The hollow crossbeam of a bench robot is open below and needs a closure that keeps fingers and dropped screws away from its wiring. Measured from the robot's centre and the line through its arm bases, with rearward positive, the beam's skin leaves a room from −333.5 to 333.5 mm across and −102.5 to 57.5 mm in depth, with 49.5 mm corner radii and a gap 136 mm wide in the middle of its rear wall; two flat seats offer M3 threads in their undersides at (±170, −93), (±170, 48) and (±305, −62), and a column 152 mm wide comes down through the front as far back as −80. Behind the beam, at 62 mm, a hood has an opening 132 mm wide that must also be shut from the seats' underside down to a steel plate 42 mm lower; 50 are needed a year. The skin's eight screw pads, at ±142 and ±258 in its front and rear walls, bear on the seats' edges at −100 and 55 and hang 0.6 mm below the seats' underside.

One sheet can do both jobs if it folds. The floor lies flat against the seats, 662 mm wide and 153 mm deep, with 47 mm corners, which leaves 2.5 mm to the skin's end walls and 1 mm to its screw pads. At 155 mm the floor's long edges would end flush with the seats', and its coat and the 0.2 mm of play in its holes could hold the pads off the seats, so each long edge stands 1 mm further in. The 3.5 mm left to the front and rear walls still stops a finger or the head of an M3 screw. At the front a notch clears the column by 1 mm.

At the rear a tongue 134 mm wide runs on and folds down as an apron. It overlaps the hood's opening by 1 mm a side, stands 0.5 mm in front of it, and ends 1 mm above the steel plate, so it never props the floor off its seats.

The sheet is 5052-H32 aluminium, 1.5 mm thick. It carries only itself and knocks, and this alloy folds at an inner radius of one thickness. Six 3.4 mm holes take the screws. Laser and brake need no special tool, and a white powder coat finishes it.

The model, in build123d:

```python
"""Beam floor. Its apron shuts the front of the stand's hood below the beam."""

from build123d import *

DECK = 110  # the arms' deck above the bench; heights in the body count from it
WALL = 2.5
BEAM_X = 336
BEAM_Y0 = -105
BEAM_Y1 = 60
BEAM_R = 52
LEDGE_X = 68
COLUMN_X = 76
COLUMN_PART = -80
STAND_Y0 = 62
CORE = 60
CORE_Z = -20
CORE_Z0 = CORE_Z - CORE / 2
SEAT_T = 10
SEAT_Y0 = BEAM_Y0 + 2 * WALL
SEAT_Y1 = BEAM_Y1 - 2 * WALL
FLOOR_SCREWS = [(170, -93), (170, 48), (305, -62)]
SEAT_Z0, FLOOR_T = CORE_Z0 - SEAT_T, 1.5
PAD_GAP = 1  # to the skin's screw pads, which bear on the seats' edges and hang below them
SOLE_T = 8
SOLE_Z = SOLE_T - DECK
Z = Vector(0, 0, 1)
CLEARANCE = {2: 2.4, 2.2: 2.6, 2.5: 2.9, 2.9: 3.4, 3: 3.4, 4: 4.5, 5: 5.5}
LOW = (Align.CENTER, Align.CENTER, Align.MIN)


def at_z(z, spots):
    return [Vector(x, y, z) for x, y in spots]


def rod(spots, way, d, length, mode=Mode.ADD):
    """Cylinders that start at the spots."""
    with Locations(*(Plane(spot, z_dir=way) for spot in spots)):
        Cylinder(d / 2, length, align=LOW, mode=mode)


def block(x0, x1, y0, y1, z0, z1, mode=Mode.ADD):
    with Locations(((x0 + x1) / 2, (y0 + y1) / 2, (z0 + z1) / 2)):
        Box(abs(x1 - x0), abs(y1 - y0), abs(z1 - z0), mode=mode)


def outline(points, mode=Mode.ADD):
    """Sketches a polygon where its points lie."""
    area = sum(a[0] * b[1] - b[0] * a[1] for a, b in zip(points, [*points[1:], points[0]]))
    Polygon(*(points if area > 0 else points[::-1]), align=None, mode=mode)


def bent(points, thickness, half):
    """Sheet across x whose middle follows the points (y, z), bent at an inner radius of one thickness."""
    ways = [(Vector(b) - Vector(a)).normalized() for a, b in zip(points, points[1:])]
    normals = [Vector(-w.Y, w.X) for w in ways]
    shifts = [(a + b) / (1 + a.dot(b)) * thickness / 2 for a, b in zip([normals[0], *normals], [*normals, normals[-1]])]
    faces = {s: [Vector(p) + shift * s for p, shift in zip(points, shifts)] for s in (1, -1)}
    with BuildSketch(Plane.YZ) as section:
        outline([(p.X, p.Y) for p in faces[1] + faces[-1][::-1]])
        for k in range(1, len(points) - 1):
            for s in (1, -1):
                inner = ways[k - 1].cross(ways[k]).Z * s > 0
                fillet(section.vertices().sort_by_distance(faces[s][k])[0], thickness * (1 if inner else 2))
    extrude(section.sketch, half, both=True)


FLOOR_FOLD = [(SEAT_Y1 - 10, SEAT_Z0 - FLOOR_T / 2), (STAND_Y0 - 1.25, SEAT_Z0 - FLOOR_T / 2), (STAND_Y0 - 1.25, SOLE_Z + 1)]
FLOOR_HOLES = [(s * x, y) for s in (-1, 1) for x, y in FLOOR_SCREWS]

with BuildPart() as floor:
    block(2 * WALL - BEAM_X, BEAM_X - 2 * WALL, SEAT_Y0 + PAD_GAP, SEAT_Y1 - PAD_GAP, SEAT_Z0 - FLOOR_T, SEAT_Z0)
    fillet(floor.edges().filter_by(Axis.Z), BEAM_R - 2 * WALL)
    block(-COLUMN_X - 1, COLUMN_X + 1, SEAT_Y0, COLUMN_PART + 1, SEAT_Z0 - FLOOR_T, SEAT_Z0, Mode.SUBTRACT)
    bent(FLOOR_FOLD, FLOOR_T, LEDGE_X - 1)
    rod(at_z(SEAT_Z0, FLOOR_HOLES), -Z, CLEARANCE[3], FLOOR_T, Mode.SUBTRACT)

result = floor.part
```
